Inside a balance, the stem that carries the pan stands in front of the load receiver. Design the arm between them.

Datum: the stem's axis and the receiver's flat top; y counts to the rear. The stem has a 9.03 mm land for a press fit, under a flange 18.5 mm across. The receiver's top face runs from y = 13 to 20 and has two M2.5 threads at x = ±8, y = 16.5.

The arm leaves the cell's fixed cover through a window that reaches x = ±14.5 and back to y = 22.5, with its sill 1.5 mm below the receiver's top. Nothing may touch it. The worst load is 9 N down the stem, 40 mm off its axis. The stem must stay upright, since it passes other parts with 1.5 mm to spare. Dead weight should be low.

A flat plate is enough: laser cut from 4.76 mm aluminium sheet, with no bends, so the receiver's top sets its level directly.

The stem is pressed into a 9 mm hole. A laser holds only about 0.1 mm in this sheet, too coarse for a press of 0.03 mm, so it cuts this hole at 8.7 mm and a reamer then opens it to 9 H7, square to the plate. With the 9.03 mm land that leaves a press of 0.015 to 0.03 mm. The plate's thickness gives the press its length and holds the stem square, and the stem's flange rests on the upper face. The hole leaves 4 mm of metal on each side. That is the weakest section: 9 N x 40 mm = 360 N mm on two strips of 4 x 4.76 mm gives 12 MPa, so strength isn't in doubt.

The nose is 17 mm wide and rounded, to save weight. Towards the receiver the plate widens to 26 mm, which carries the two screws and leaves 1.5 mm to the cover's window on each side and behind. The screw holes are 2.7 mm, close to the M2.5 screws, so the stem lands where it should.

The model, in OpenSCAD:

```openscad
// Cantilever. Its underside, on the receiver's top, is z = 0; y = 0 lies 7 mm behind the stem's axis.

$fn = 96;

PAN_Y = -7;
STEM_D = 9;
RECEIVER_Y = [6, 13];
GUIDE_T = 4.76;
CANTILEVER_SCREWS = [-8, 8];

function unit(v) = v / norm(v);

// The arc that rounds corner p between its neighbours a and b.
function corner(a, p, b, radius, steps = 24) =
    let (
        u = unit(a - p),
        v = unit(b - p),
        half_angle = acos(u * v) / 2,
        bisector = unit(u + v),
        centre = p + bisector * radius / sin(half_angle),
        middle = atan2(-bisector.y, -bisector.x),
        sweep = -sign(cross(u, v)) * (90 - half_angle)
    )
    [for (i = [0 : steps])
        let (angle = middle + sweep * (2 * i / steps - 1))
        centre + radius * [cos(angle), sin(angle)]];

// A face from corners [x, y, radius].
module rounded(points) {
    n = len(points);
    xy = [for (p = points) [p[0], p[1]]];
    polygon([for (i = [0 : n - 1])
        each corner(xy[(i + n - 1) % n], xy[i], xy[(i + 1) % n], points[i][2])]);
}

// The corners of an outline that is symmetric about x = 0, from its right half.
function both_sides(half) = concat(
    half,
    [for (i = [len(half) - 1 : -1 : 0]) [-half[i][0], half[i][1], half[i][2]]]
);

CANTILEVER_OUTLINE = both_sides([
    [8.5, PAN_Y - 8.5, 8],
    [8.5, 0, 3],
    [13, 4, 2],
    [13, RECEIVER_Y[1] + 1, 2]
]);
CANTILEVER_HOLES = [for (x = CANTILEVER_SCREWS) [x, (RECEIVER_Y[0] + RECEIVER_Y[1]) / 2, 2.7]];

module arm() {
    linear_extrude(height = GUIDE_T)
        difference() {
            rounded(CANTILEVER_OUTLINE);
            for (hole = concat(CANTILEVER_HOLES, [[0, PAN_Y, STEM_D]]))
                translate([hole[0], hole[1]])
                    circle(d = hole[2]);
        }
}

arm();
```
